- Floor, roof and one side wall of a robot's control cabinet, which hangs by that wall on the end of a beam. Datum: the wall's lower front corner; positions are (back, up).
- A second sheet closes back and far side; a door closes the front. Together they make a box 360 wide, 414 deep and 500 high.
- Beam: four M8 bolts at 121 and 246 back, 149 and 352 up, with steel channels behind them inside.
- Weight: about 25 kg, centred 180 mm from the wall.
- Door hinges: M4 screws 12 back, 15 either side of 87 and 413 up.
- Through the wall: M32 sockets at (48, 76) and (48, 122), an M20 socket at (48, 30), M20 glands at (285, 40) and (285, 82), a cable grommet for a 65 x 37 oval hole at (335, 186).
- Dealers may need one more 44 mm opening at (190, 40), made without a drill.
- An earth screw inside.
- 150 a year.

The wall carries everything, so floor and roof should grow out of it rather than be welded on. I bend one sheet to a channel: floor, wall, roof, with two bends of 2 mm inside radius.

The weight gives 25 x 9.81 x 0.18 = 44 N m. Over the 203 mm between bolt rows, each upper bolt pulls with about 110 N. With the channels to spread that, 1.5 mm DC01 is enough, and it bends and welds easily.

Every opening in the wall is laser-cut in the flat, so no drilling follows. The spare opening is a disc between two 1.5 mm slits, held by two narrow necks that a fitter can break. Four 4.5 mm holes stand around it.

The hinges' M4 screws and the M5 earth screw need threads that 1.5 mm sheet cannot give, so their holes are sized for pressed-in nuts. The sheet is painted after welding, with the pressed-in nuts' threads and a 12 mm circle round the earth screw's hole, on the floor's inside, masked: the earth terminal must lie on bare metal.

The part in OpenSCAD (millimetres):

```openscad
// Cabinet body.

$fn = 96;
eps = 0.01;

CLEAR_M4 = 4.5;
CLEAR_M8 = 9;
CLINCH_M4 = 5.4;  // self-clinching nuts: shank
CLINCH_M5 = 6.4;
SKIN = 1.5;
BEND_R = 2;

function pair(middle, spacing) = [middle - spacing / 2, middle + spacing / 2];

PEDESTAL_H = 290;
FOOT_T = 11;
FOOT_BOLT = [16, 30];
PLATEN_Z = FOOT_BOLT[1] - FOOT_T;
BEAM_H = 150;
BEAM_Z = PLATEN_Z + PEDESTAL_H + BEAM_H;
CABINET_BOLT_YS = [-75, 50];
CABINET_BOLT_ZS = [25, -178];
CABINET_W = 360;
CABINET_D = 414;
CABINET_H = 500;
DOOR_GAP = 2;
CABINET_Y = -196;
CABINET_Z = PLATEN_Z + 113;

// Positions on the side wall are (y, z)
CABINET_BOLTS = [for (y = CABINET_BOLT_YS, z = CABINET_BOLT_ZS) [y - CABINET_Y, z + BEAM_Z - CABINET_Z]];
BIG_SOCKETS = [[48, 76], [48, 122]];
SMALL_SOCKET = [48, 30];
GLANDS = [[285, 40], [285, 82]];
KNOCKOUT = [190, 40];
KNOCKOUT_D = 44;
ENTRY = [335, 186];
ENTRY_SIZE = [65, 37];
HINGE_ZS = [87, CABINET_H - 87];
HINGE_SCREW_Y = 13;
HINGE_SCREW_ZS = pair(0, 30);
HINGE_SCREWS = [for (z = HINGE_ZS, dz = HINGE_SCREW_ZS) [HINGE_SCREW_Y - DOOR_GAP / 2, z + dz]];
CABINET_EARTH = [-70, 110];

function arc(centre, r, from, to, n) =
    [for (i = [0:n]) let (a = from + (to - from) * i / n) centre + r * [cos(a), sin(a)]];

module holes(points, d) {
    for (p = points) translate(p) circle(d = d);
}

module slot(length, width) {
    hull()
        for (x = pair(0, length - width)) translate([x, 0]) circle(d = width);
}

// A slit of the given width along an arc, with round ends
module arc_slot(r, start, end, width) {
    polygon(concat(
        arc([0, 0], r + width / 2, start, end, 96),
        arc(r * [cos(end), sin(end)], width / 2, end, end + 180, 24),
        arc([0, 0], r - width / 2, end, start, 96),
        arc(r * [cos(start), sin(start)], width / 2, start + 180, start + 360, 24)
    ));
}

// A rectangle from x = left to the side wall, rounded at the wall
module section(left, inset, r) {
    hull() {
        translate([left, inset]) square([1, CABINET_H - 2 * inset]);
        for (z = [inset + r, CABINET_H - inset - r])
            translate([-inset - r, z]) circle(r);
    }
}

// The bent sheet: floor, side wall and roof
module sheet() {
    translate([0, CABINET_D, 0]) rotate([90, 0, 0])
        linear_extrude(CABINET_D)
            difference() {
                section(-CABINET_W, 0, BEND_R + SKIN);
                section(-CABINET_W - eps, SKIN, BEND_R);
            }
}

module knockout() {  // two slits leave the disc on two necks
    for (start = [5, 185])
        arc_slot(KNOCKOUT_D / 2, start, start + 170, SKIN);
}

module wall_openings() {
    holes(CABINET_BOLTS, CLEAR_M8);
    holes([for (y = pair(KNOCKOUT[0], KNOCKOUT_D - 2), z = pair(KNOCKOUT[1], KNOCKOUT_D - 2)) [y, z]], CLEAR_M4);
    holes(HINGE_SCREWS, CLINCH_M4);
    holes(BIG_SOCKETS, 32.5);
    holes(concat([SMALL_SOCKET], GLANDS), 20.5);
    translate(KNOCKOUT) knockout();
    translate(ENTRY) slot(ENTRY_SIZE[0], ENTRY_SIZE[1]);
}

difference() {
    sheet();
    translate([-SKIN - eps, 0, 0]) rotate([90, 0, 90])
        linear_extrude(SKIN + 2 * eps) wall_openings();
    translate([CABINET_EARTH[0], CABINET_EARTH[1], -eps])
        cylinder(d = CLINCH_M5, h = SKIN + 2 * eps);
}
```
